- Drives the turning axis of a robot arm from its servo motor.
- All positions run from the motor's mounting face along its shaft.
- Motor shaft: 35 mm, ending at 60, with an M8 thread in its end and a 10 mm wide key from 8 to 36.
- Lip seal for a 52 mm track, from 10 to 18.
- Needle bearing without an inner ring, 45 mm inside its rollers, from 110 to 130.
- Driven gear: 80 teeth, module 2, centre distance 100 mm, from 156 to 174.
- The piece goes in and out with the motor, through seal and bearing.
- Torque 18.6 N m continuous, 47 N m peak, reversing, at up to 4,180 rpm in grease.
- 1,000 a year.

A 100 mm centre distance and 80 teeth of module 2 leave 20 teeth here. Their tips measure 44 mm, so they pass the 45 mm bearing when the motor is pulled.

At peak the teeth push with 47/0.020/cos 20° = 2.5 kN, centred 165 mm from the motor's face. Left to the motor alone, that would be about 410 N m at its flange. The needle bearing takes it close to the gear instead.

The needles run directly on the steel, so the piece is 16MnCr5: turned, hobbed, case-hardened and ground on the motor bore, the seal's track and the bearing journal. Between these it is relieved to 30 and 32 mm. The thinner neck sees about 9 MPa in torsion.

The seal's track enters the lip with its end at 72 mm. The 0.4 mm chamfer of the other edges would leave 51.2 mm there, wider than the unstretched lip, which it could cut. So this end has a lead-in at about 20° down to 48 mm, 5.5 mm long. It is polished, and its edge to the track is rounded in the same step; the model shows that edge sharp. The track keeps its full 52 mm up to 66.5, far beyond the seal.

The teeth are 22 mm wide and overlap the gear by 2 mm at each end. They run at up to 8.8 m/s and hardening warps them, so they are hobbed with stock and honed to grade 6 afterwards; the model shows them finished. The bore's floor rests on the shaft's end, and a long M8 screw through a 9 mm hole clamps it there. A groove behind the keyway lets the tool run out.

The model, in FreeCAD:

```python
"""Swivel pinion."""

import math

import FreeCAD as App
import Part
from FreeCAD import Vector

EDGE = 0.4  # chamfer on turned and cut edges
SLIP = 0.04  # a spigot or shaft is so much under its bore

KEYWAY = (10, 3.3)  # width, depth in the hub
MOTOR_KEY = 28  # length of its key
BACKLASH = 0.05  # off each finished tooth, so 0.1 in a mesh

MODULE, COUNT = 2, 20
TEETH_START, TEETH_END = 154, 176
RADIUS = MODULE * COUNT / 2
CORE = MODULE * (COUNT - 3.5)

NEEDLE_BEARING = (45, 55, 20)  # takes the pinion's tooth force, and runs on its hardened journal

# A round piece along z from start: (diameter, z where it ends) outside and inside.
START = 8
OUTSIDE = ((52, 72), (30, 108), (NEEDLE_BEARING[0] - SLIP / 2, 132), (32, TEETH_START), (CORE, TEETH_END))
INSIDE = ((35, 60), (9, TEETH_END))
TRACK_LEAD = (48, 5.5)  # polished cone that opens the seal's lip: diameter at its tip, length


def polar(radius, angle):
    return Vector(radius * math.cos(math.radians(angle)), radius * math.sin(math.radians(angle)), 0)


def spin(points):
    """Revolves (radius, z) corners about the z axis."""
    corners = [Vector(r, 0, z) for r, z in points]
    face = Part.Face(Part.makePolygon(corners + corners[:1]))
    return face.revolve(Vector(0, 0, 0), Vector(0, 0, 1), 360)


def stairs(steps, start, side, edge):
    """The (radius, z) line of a stepped outside (side 1) or bore (side -1), every proud corner chamfered."""
    line, z0 = [], start
    for k, (d, z1) in enumerate(steps):
        for z, other, way in ((z0, k - 1, 1), (z1, k + 1, -1)):
            proud = d > 10 and edge and (not 0 <= other < len(steps) or side * (d - steps[other][0]) > 0)
            line += [(d / 2 - side * edge, z), (d / 2, z + way * edge)][::way] if proud else [(d / 2, z)]
        z0 = z1
    return line


def turn(steps, start, side, edge=EDGE):
    return spin(stairs(steps, start, side, edge) + [(0, steps[-1][1]), (0, start)])


def flank():
    """(radius, angle from the middle of the gap) up one hobbed flank: the trochoid of the hob's tip, then the involute."""
    m, r, pressure = MODULE, RADIUS, math.radians(20)
    tip, half = 0.25 * m, math.pi * m / 4 + BACKLASH / 2
    line = []
    for a in map(math.radians, (90, 60, 42, 30, 23)):
        u = half - m * math.tan(pressure) - tip / math.cos(pressure) + tip * math.cos(a)
        v = m + tip * math.sin(a)
        w = v / math.tan(a)
        line.append((math.hypot(w, r - v), math.atan2(w, r - v) + (u - w) / r))

    def involute(a):
        return math.tan(a) - a

    low = max(line[-1][0] + 0.25 * m, r * math.cos(pressure) + 0.1 * m)
    for k in range(6):
        radius = low + (r + m - low) * k / 5
        line.append((radius, half / r + involute(math.acos(r * math.cos(pressure) / radius)) - involute(pressure)))
    return [(radius, math.degrees(angle)) for radius, angle in line]


def spline(points):
    curve = Part.BSplineCurve()
    curve.interpolate(points)
    return curve.toShape()


def hob():
    side, step, edges = flank(), 360 / COUNT, []
    for k in range(COUNT):
        up = [polar(r, k * step + a) for r, a in side]
        down = [polar(r, (k + 1) * step - a) for r, a in side[::-1]]
        root = polar(side[0][0], (k + 1) * step + side[0][1])
        edges += [spline(up), Part.makeLine(up[-1], down[0]), spline(down), Part.makeLine(down[-1], root)]
    face = Part.Face(Part.Wire(edges))
    face.translate(Vector(0, 0, TEETH_START))
    return face.extrude(Vector(0, 0, TEETH_END - TEETH_START))


gear = turn(OUTSIDE, START, 1).fuse(hob()).removeSplitter()
gear = gear.cut(turn(INSIDE, START, -1))

(track, top), (tip, length) = OUTSIDE[0], TRACK_LEAD
gear = gear.cut(spin(((tip / 2, top), (track / 2, top - length), (track / 2 + 1, top - length), (track / 2 + 1, top + 1), (tip / 2, top + 1))))

# The groove in which the keyway of a blind bore runs out.
bore = INSIDE[0][0]
width, depth = KEYWAY
end = START + MOTOR_KEY + 2
gear = gear.cut(Part.makeCylinder(bore / 2 + depth + 1, 6, Vector(0, 0, end)))
gear = gear.cut(Part.makeBox(bore / 2 + depth, width, end - START, Vector(0, -width / 2, START)))

result = gear.removeSplitter()
Part.show(result)
```
